The cradle holds two batteries in a vehicle's end frame and ties that frame together. Datum: vehicle centre on the floor, x across, y along.

- Batteries: 208 × 306 × 168 mm (x, y, z), 26.5 kg each, centred at x ±125, y 368, held by 50 mm straps.
- It joins a cross tube at y 210 and a bulkhead at y 525. A 25 mm square tube lies on its floor along x 0.
- Axle plates join its outer sides at x ±287, y 385 to 525, z 40 to 90, each bringing 3.5 kN upward.
- M8 bolts along y at x ±247, z 234.5 pull 4 kN each, through an upper cross tube, 25 mm square, with its face at y 210. A 12 mm plate, 47 × 50 mm, backs each bolt and needs a seat.
- The deck rests at z 247, on a tube over y 500 to 550.
- Fork tines pass below z 61.
- Left side: charger on M5 at y 246 and 374, z 122 and 198; M5 earth point at (470, 102); 8 mm cable at (440, 141). Right side: fuse holder on M4 at y 363 and 407, z 200.
- 200 a year.

One sheet can be floor, walls and brackets at once, so I laser cut and bend 3 mm S235. The floor is at z 62, above the tines. A battery's 260 N over the 287 mm from wall to centre tube gives 260 × 287 / 8 = 9.3 N m, about 20 MPa.

Each wall has two flaps bent inward. The ear at y 210 is the seat for the bolt's backing plate. The ear alone would fold: 4 kN at 37 mm from the wall is 148 N m, far too much for 3 mm sheet, and the wall is no thicker. So the thick plate works as a lever: its inner end, 13 mm past the bolt, bears through the ear on the upper cross tube. That leaves the wall a plain pull, but for 4 kN there the bolt must hold 4 × 50 / 13 = 15.4 kN. An M8 bolt of class 8.8 has a proof load of 21 kN, so it must be of that class. The plate sees 148 N m on 41 × 12² / 6 = 984 mm³, 150 MPa, under the 235 MPa of S235. The pad at the top gives the deck's tube a flat bearing instead of a sheet edge. Reliefs 6 mm wide at the flaps keep the bends from tearing.

Slots of 56 × 5 mm beside each battery pass the straps. The left wall is reamed for clinched M5 nuts and an earth stud, so the charger is screwed on from outside, with no loose nuts to hold inside. A 14 mm hole takes the cable's grommet.

The part in CadQuery (millimetres):

```python
"""Cradle. Floor and side walls, with an ear for the tie bolt and a pad for the deck on each wall."""

import math
import cadquery as cq

BOTH = (1, -1)
CLEAR = {3: 3.4, 4: 4.5, 5: 5.5, 6: 6.6, 8: 9, 10: 11, 12: 13.5}
CLINCH = {4: (5.4, 7.9), 5: (6.4, 8.7)}  # self-clinching nuts: hole, body
TUBE = 25
FRAME_Z0, FRAME_Z1 = 22, 247
CENTRE_Y = 185  # where the end modules meet the centre section
TIE_X = (-247, 0, 247)  # M8 bolts between a module and the centre section
TIE_Z = (FRAME_Z0 + TUBE / 2, FRAME_Z1 - TUBE / 2)
SHEET_T, SHEET_R, RELIEF = 3, 3, 6
CRADLE_X, CRADLE_Z, CRADLE_Y0, CRADLE_Y1 = 287, 62, CENTRE_Y + TUBE, 525
CRADLE_EAR_X, CRADLE_EAR_Z, CRADLE_PAD_X, CRADLE_PAD_Y, CRADLE_PAD_R = 234, 180, 254, 445, 20
PORT_Z = 141
CHARGER_Y = 310
CHARGER_Z = 160
CHARGER_SCREW = (64, 38)
CHARGE_FUSE_Y = 385
CHARGE_FUSE_Z = 200
CHARGE_FUSE_SCREW = 22
GROMMET_Y = 440
GROMMET_HOLE = 14
EARTH_Y = 470
EARTH_Z = 102
BATTERY_SIZE, BATTERY_X, BATTERY_Y = (208, 306, 168), 125, 368  # BCI group 27, lying on its side
STRAP_SLOT = (5, 56)

BEND_OUT = SHEET_R + SHEET_T
STRAP_SLOTS = [(a * BATTERY_X + b * (BATTERY_SIZE[0] + STRAP_SLOT[0]) / 2, BATTERY_Y) for a in BOTH for b in BOTH]
CHARGER_SCREWS = [(CHARGER_Y + a * CHARGER_SCREW[0], CHARGER_Z + b * CHARGER_SCREW[1]) for a in BOTH for b in BOTH]
CHARGE_FUSE_SCREWS = [(CHARGE_FUSE_Y + a * CHARGE_FUSE_SCREW, CHARGE_FUSE_Z) for a in BOTH]


def angle_section(plane, corner, u_end, v_end, t=SHEET_T, r=SHEET_R):
    """Two legs of sheet that meet in a square bend: its outer corner, and where the legs end along each axis."""
    u, v = corner
    du, dv = math.copysign(t, u_end - u), math.copysign(t, v_end - v)
    u_bend, v_bend = u + math.copysign(r + t, du), v + math.copysign(r + t, dv)
    return (
        plane.moveTo(u_end, v)
        .lineTo(u_bend, v)
        .tangentArcPoint((u, v_bend), relative=False)
        .lineTo(u, v_end)
        .lineTo(u + du, v_end)
        .lineTo(u + du, v_bend)
        .tangentArcPoint((u_bend, v + dv), relative=False)
        .lineTo(u_end, v + dv)
        .close()
    )


wall_x, ear_y, pad_z = CRADLE_X - SHEET_T, CRADLE_Y0 + BEND_OUT, FRAME_Z1 - BEND_OUT


def wall_plane(x):
    return cq.Workplane("YZ", origin=(x, 0, 0))


def cross_plane(y):
    return cq.Workplane("XZ", origin=(0, y, 0))


cradle = angle_section(cross_plane(CRADLE_Y0), (CRADLE_X, CRADLE_Z), 0, FRAME_Z1).extrude(CRADLE_Y0 - CRADLE_Y1)

# where the wall is bent away, and the reliefs
cradle = (
    cradle
    .cut(wall_plane(wall_x).moveTo(CRADLE_Y0, CRADLE_EAR_Z)
         .rect(BEND_OUT, FRAME_Z1 - CRADLE_EAR_Z, centered=False).extrude(SHEET_T))
    .cut(wall_plane(wall_x).moveTo(CRADLE_PAD_Y, pad_z)
         .rect(CRADLE_Y1 - CRADLE_PAD_Y, BEND_OUT, centered=False).extrude(SHEET_T))
    .cut(wall_plane(wall_x).moveTo(CRADLE_Y0, CRADLE_EAR_Z - RELIEF / 2)
         .slot2D(2 * BEND_OUT + RELIEF, RELIEF).extrude(SHEET_T))
    .cut(wall_plane(wall_x).moveTo(CRADLE_PAD_Y - RELIEF / 2, FRAME_Z1)
         .slot2D(2 * BEND_OUT + RELIEF, RELIEF, 90).extrude(SHEET_T))
)

ear = angle_section(
    cq.Workplane("XY", origin=(0, 0, CRADLE_EAR_Z)), (CRADLE_X, CRADLE_Y0), CRADLE_EAR_X, ear_y + 1
).extrude(FRAME_Z1 - CRADLE_EAR_Z)
ear = ear.cut(cross_plane(CRADLE_Y0).moveTo(TIE_X[-1], TIE_Z[1]).circle(CLEAR[8] / 2).extrude(-(SHEET_T + 1)))

pad = (
    angle_section(cross_plane(CRADLE_PAD_Y), (CRADLE_X, FRAME_Z1), CRADLE_PAD_X, pad_z - 1)
    .extrude(CRADLE_PAD_Y - CRADLE_Y1)
    .edges("|Z")
    .edges(cq.selectors.NearestToPointSelector((CRADLE_PAD_X, CRADLE_PAD_Y, FRAME_Z1)))
    .fillet(CRADLE_PAD_R)
)

cradle = cradle.union(ear).union(pad).mirror("YZ", union=True)

cradle = cradle.cut(
    cq.Workplane("XY", origin=(0, 0, CRADLE_Z))
    .pushPoints(STRAP_SLOTS)
    .slot2D(STRAP_SLOT[1], STRAP_SLOT[0], 90)
    .extrude(SHEET_T)
)
cradle = (
    cradle
    .cut(wall_plane(-CRADLE_X).moveTo(GROMMET_Y, PORT_Z).circle(GROMMET_HOLE / 2).extrude(SHEET_T + 1))
    .cut(wall_plane(-CRADLE_X).pushPoints(CHARGER_SCREWS).circle(CLINCH[5][0] / 2).extrude(SHEET_T + 2))
    .cut(wall_plane(-CRADLE_X).moveTo(EARTH_Y, EARTH_Z).circle(5 / 2).extrude(SHEET_T + 2))
    .cut(wall_plane(CRADLE_X).pushPoints(CHARGE_FUSE_SCREWS).circle(CLEAR[4] / 2).extrude(-(SHEET_T + 1)))
)

result = cradle
```
